- Job: carries one side of a hot-asphalt hopper above a truck's subframe, over the rear axle.
- Below: the flat top of a subframe rail, 80 wide, which runs on under the whole length.
- Above: a 5 mm floor plate, its underside 160 above the rail.
- Ends: two cross bearers, 160 high, with their facing sides 1090 apart. This piece fits between them.
- Two hopper legs stand on the floor above it, each a 6 mm plate 140 wide, across the rail and centred on it. They are 158 and 632 behind the front cross bearer.
- Load: up to 8 kN from each leg, doubled by road shocks.
- Room: the rear tyres rise beside it, 222 from the rail's centreline.
- Road spray from below.
- 40 a year.

The rail carries this piece along its full length, so it hardly bends. It is a spacer that must not crush under two narrow legs.

A hollow section 160 high fills the gap exactly. I take 80 × 160 × 5 in S355: it is as wide as the rail, so its walls stand over the rail's walls, and it stays 182 clear of the tyres. A leg's 8 kN spreads through floor and top wall to about 26 mm of each side wall: 8000 / (2 × 5 × 26) = 31 MPa, or 62 with road shock.

Sawing to 1090 with two square cuts is all the work. It needs no holes: the cross bearers close its ends, and it is painted with the weldment.

The model, in build123d:

```python
"""Hopper bearer.

The origin is in the middle of its length, width and height; x runs forward, z up.
BEARER_X gives the middles of the truck's cross bearers, from the front axle; this piece lies between the third and the fourth.
"""

from math import radians, tan
from build123d import *

BEARER = (80, 160, 5)
BEARER_X = (-740, -3150, -3900, -5070, -5240)
BAY_FRONT, BAY_REAR = BEARER_X[2] - BEARER[0] / 2, BEARER_X[3] + BEARER[0] / 2  # between these the rear tyres rise 145 to the floor


def outline(*corners):
    """A polygon of (x, y) or (x, y, corner radius)."""
    with BuildSketch() as sketch:
        Polygon(*[c[:2] for c in corners], align=None)
        for corner in corners:
            if len(corner) > 2:
                fillet(sketch.vertices().sort_by_distance((*corner[:2], 0))[0], corner[2])
    return sketch.sketch


def prism(sketch, axis, start, end):
    """A sketch in (y, z), (x, z) or (x, y), drawn out along x, y or z."""
    plane = {"x": Plane.YZ.offset(start), "y": Plane.XZ.offset(-end), "z": Plane.XY.offset(start)}[axis]
    with BuildPart() as part:
        extrude(plane * sketch, end - start, dir=plane.z_dir)
    return part.part


BAY_L = BAY_FRONT - BAY_REAR
section = BEARER
length = BAY_L
mitres = (0, 0)
holes = ()

width, height, wall = section
start, end = (tan(radians(m)) * height for m in mitres)
with BuildPart() as part:
    with BuildSketch(Plane.YZ):
        RectangleRounded(width, height, 2 * wall)
        RectangleRounded(width - 2 * wall, height - 2 * wall, wall, mode=Mode.SUBTRACT)
    extrude(amount=length / 2 + height, both=True)
    ends = outline((-length / 2 - start, -height), (length / 2 + end, -height), (length / 2 - end, height), (-length / 2 + start, height))
    add(prism(ends, "y", -width, width), mode=Mode.INTERSECT)
    for x, diameter in holes:
        with Locations((x, 0, height / 2)):
            Hole(diameter / 2, depth=wall + 1)

result = part.part
```
